A walking robot's metal foot needs a cover that hides its edges and takes knocks. The same piece should fit left and right; 40 are needed a year. Heights are from the ankle's centre, lengths ahead of or behind it.
- Foot beam: 68 mm wide, from 100 ahead to 105 behind, top at -32, underside at -52, arched up to -42 in the middle.
- Two treads, 5 mm thick, top at -47, end 3.5 mm inside the outlines of the rubber soles.
- Soles: 54 to 175 ahead, up to 106 wide; 80 to 145 behind, up to 82 wide. Their tops are at -52, and the ground's load must stay out of the cover.
- The ankle's bracket stands on the beam, 68 wide, from 34 ahead to 49 behind, and the cover goes on over it from above.
- Nothing above -12, where the shin swings.

The cover carries no weight, only scuffs and kicks, and its outside is curved everywhere. At 40 a year that means printed resin, painted, with no mould to pay for.

The shape is symmetric, so one print serves both feet. It is 322 mm long and about 106 mm wide, and fills the space between its outside and the beam, so a kick presses it against metal. The pocket for beam and treads is 0.3 mm larger at the sides, which leaves room for glue.

The skirt stops at -51.6, 0.4 mm above the soles, so the ground pushes on rubber and metal only. Between the soles the underside rises with the beam's arch to -42. An opening of 70 x 87 mm lets the cover drop over the ankle's bracket with 1 mm to spare at each side and about 2 mm at front and back.

CAD program (FreeCAD, mm):

```python
"""Shoe."""

import math
import FreeCAD as App
import Part
from FreeCAD import Vector

SOLE = 58
FAR = 1000


def outline(*corners):
    """A polygon of corners (u, v), or (u, v, radius) where they are round."""
    points, edges, ends = [Vector(c[0], c[1], 0) for c in corners], [], []
    for k, p in enumerate(points):
        a, b = (points[k - 1] - p).normalize(), (points[(k + 1) % len(points)] - p).normalize()
        r, half = (*corners[k], 0)[2], a.getAngle(b) / 2
        reach = r / math.tan(half)
        middle = p + (a + b).normalize() * (r * (1 / math.sin(half) - 1))
        ends.append((p + a * reach, middle, p + b * reach, r))
    for k, (start, middle, end, r) in enumerate(ends):
        if (start - ends[k - 1][2]).Length > 1e-6:
            edges.append(Part.LineSegment(ends[k - 1][2], start).toShape())
        if r:
            edges.append(Part.Arc(start, middle, end).toShape())
    return Part.Face(Part.Wire(edges))


def paired(*corners):
    """An outline from its half at u > 0."""
    return outline(*corners, *((-u, *rest) for u, *rest in reversed(corners)))


def oblong(u0, u1, v0, v1, r=0):
    return outline((u0, v0, r), (u1, v0, r), (u1, v1, r), (u0, v1, r))


def prism(sketch, lo=-FAR, hi=FAR):
    """A sketch in (x, y), extruded from z = lo to z = hi."""
    return sketch.translated(Vector(0, 0, lo)).extrude(Vector(0, 0, hi - lo))


SEAM = 0.4
SHOE_ROWS = [
    (-146, -16, 16, -70, -31, 4, 3, -50), (-139, -28, 28, -72, -27, 4, 3.5, -50), (-116, -40, 40, -74, -23, 4, 4, -50),
    (-70, -42, 42, -74, -18, 4, 4, -50), (0, -44, 44, -74, -15, 4, 4, -50), (60, -51, 51, -74, -17, 4, 3.5, -50),
    (110, -53, 53, -74, -24, 4, 3.2, -50), (148, -43, 43, -73, -30, 4, 3.2, -50), (169, -27, 27, -71, -34, 4, 3.2, -50),
    (176, -14, 14, -69, -36, 4, 3, -50)]


def spline(p, first, last):
    """A cubic spline through points at parameters 0, 1, 2..., with the given derivatives at its ends."""
    n = len(p) - 1
    # second derivatives at the points, from a tridiagonal system
    bends = [(p[1] - p[0] - first) * 6.0]
    bends += [(p[k + 1] - p[k] * 2.0 + p[k - 1]) * 6.0 for k in range(1, n)]
    bends.append((last - p[n] + p[n - 1]) * 6.0)
    pivots = [2.0]
    for k in range(1, n + 1):
        pivots.append((4.0 if k < n else 2.0) - 1 / pivots[k - 1])
        bends[k] = bends[k] - bends[k - 1] * (1 / pivots[k - 1])
    bends[n] = bends[n] * (1 / pivots[n])
    for k in range(n - 1, -1, -1):
        bends[k] = (bends[k] - bends[k + 1]) * (1 / pivots[k])
    poles = [p[0], p[0] + first * (1 / 3)]
    poles += [p[k] - bends[k] * (1 / 6) for k in range(1, n)]
    poles += [p[n] - last * (1 / 3), p[n]]
    curve = Part.BSplineCurve()
    curve.buildFromPolesMultsKnots(poles, [4] + [1] * (n - 1) + [4], [float(k) for k in range(n + 1)], False, 3)
    return curve.toShape()


def section(z, x0, x1, y0, y1, front, back, mid):
    """A closed, full oval at z, from x0 to x1, and from y0 to y1."""
    fine = []
    for k in range(401):
        c, s = math.sin(k * math.pi / 200), math.cos(k * math.pi / 200)
        power, depth = (back, y1 - mid) if s > 0 else (front, y0 - mid)
        u = 0.5 + 0.5 * math.copysign(abs(c) ** (2 / power), c)
        fine.append(Vector(x0 + (x1 - x0) * u, mid + depth * abs(s) ** (2 / power), z))
    run = [0.0]
    for a, b in zip(fine, fine[1:]):
        run.append(run[-1] + (b - a).Length)
    p = []
    for k in range(30):
        s = run[-1] * (k + 0.3) / 30
        i = sum(1 for r in run if r <= s) - 1
        p.append(fine[i] + (fine[i + 1] - fine[i]) * ((s - run[i]) / (run[i + 1] - run[i])))
    p = p * 2
    way = [(p[k + 1] - p[k - 1]) * (2 / 3) - (p[k + 2] - p[k - 2]) * (1 / 12) for k in range(31)]
    return Part.Wire([spline(p[k:k + 11], way[k], way[k + 10] * 0.99) for k in (0, 10, 20)])


def even(rows, count):
    """Rows at even steps, on curves that pass through the given ones and never overshoot them."""
    steps = [2 * math.hypot(b[0] - a[0], max(abs(v - u) for u, v in zip(a[1:5], b[1:5]))) for a, b in zip(rows, rows[1:])]
    rates = [[(v - u) / h for u, v in zip(a, b)] for a, b, h in zip(rows, rows[1:], steps)]
    slopes = [rates[0], *([2 * p * q / (p + q) if p * q > 0 else 0 for p, q in zip(a, b)] for a, b in zip(rates, rates[1:])), rates[-1]]
    out = []
    for i in range(count):
        s, k = i * sum(steps) / (count - 1), 0
        while k < len(steps) - 1 and s > steps[k]:
            s, k = s - steps[k], k + 1
        t, h = s / steps[k], steps[k]
        out.append([(1 + 2 * t) * (1 - t) ** 2 * a + t * (1 - t) ** 2 * h * p + t * t * (3 - 2 * t) * b + t * t * (t - 1) * h * q
                    for a, b, p, q in zip(rows[k], rows[k + 1], slopes[k], slopes[k + 1])])
    return out


def skin(rows, count):
    """The smooth body of a link."""
    return Part.makeLoft([section(*r) for r in even(rows, count)], True, False, False, 8)


CLEVIS_UNDER = -32
FOOT_UNDER, ARCH, FOOT_HALF = 6 - SOLE, -42, 34
FOOT_ARCH = (-52, FOOT_UNDER, 10), (-26, ARCH, 20), (58, ARCH, 20), (78, FOOT_UNDER, 6)
TREAD_TOP, SKIRT = FOOT_UNDER + 5, 3.5
TOE = paired((22, -175, 16), (46, -146, 40), (54, -104, 100), (50, -54, 8))
HEEL = paired((41, 80, 8), (40, 126, 30), (22, 145, 14))


def foot_body(more=0):
    """A beam, and a tread that backs each sole up to the shoe's skirt."""
    beam = prism(oblong(-FOOT_HALF - more, FOOT_HALF + more, -100 - more, 105 + more, 16 + more), FOOT_UNDER - more, CLEVIS_UNDER)
    return [beam, *(prism(sole.makeOffset2D(more - SKIRT), FOOT_UNDER - more, TREAD_TOP + more) for sole in (TOE, HEEL))]


def make_shoe():
    """A cover only: it lies on the foot plate's beam, and its skirt ends short of the soles."""
    shoe = skin(SHOE_ROWS, 26).rotated(Vector(0, 0, 0), Vector(1, 0, 0), 90)
    side = outline((-200, FOOT_UNDER), *FOOT_ARCH, (200, FOOT_UNDER), (200, 0), (-200, 0))
    # the side view lies in (y, z)
    side.Placement = App.Placement(Vector(-FAR, 0, 0), App.Rotation(Vector(1, 1, 1), 120))
    shoe = shoe.common(side.extrude(Vector(2 * FAR, 0, 0)))
    shoe = shoe.cut(Part.makeCylinder(500 / 2, FAR + FOOT_UNDER + SEAM, Vector(0, 0, -FAR)))
    for body in foot_body(0.3):
        shoe = shoe.cut(body)
    return shoe.cut(prism(oblong(-FOOT_HALF - 1, FOOT_HALF + 1, -36, 51, 2)))


result = make_shoe()
Part.show(result)
```
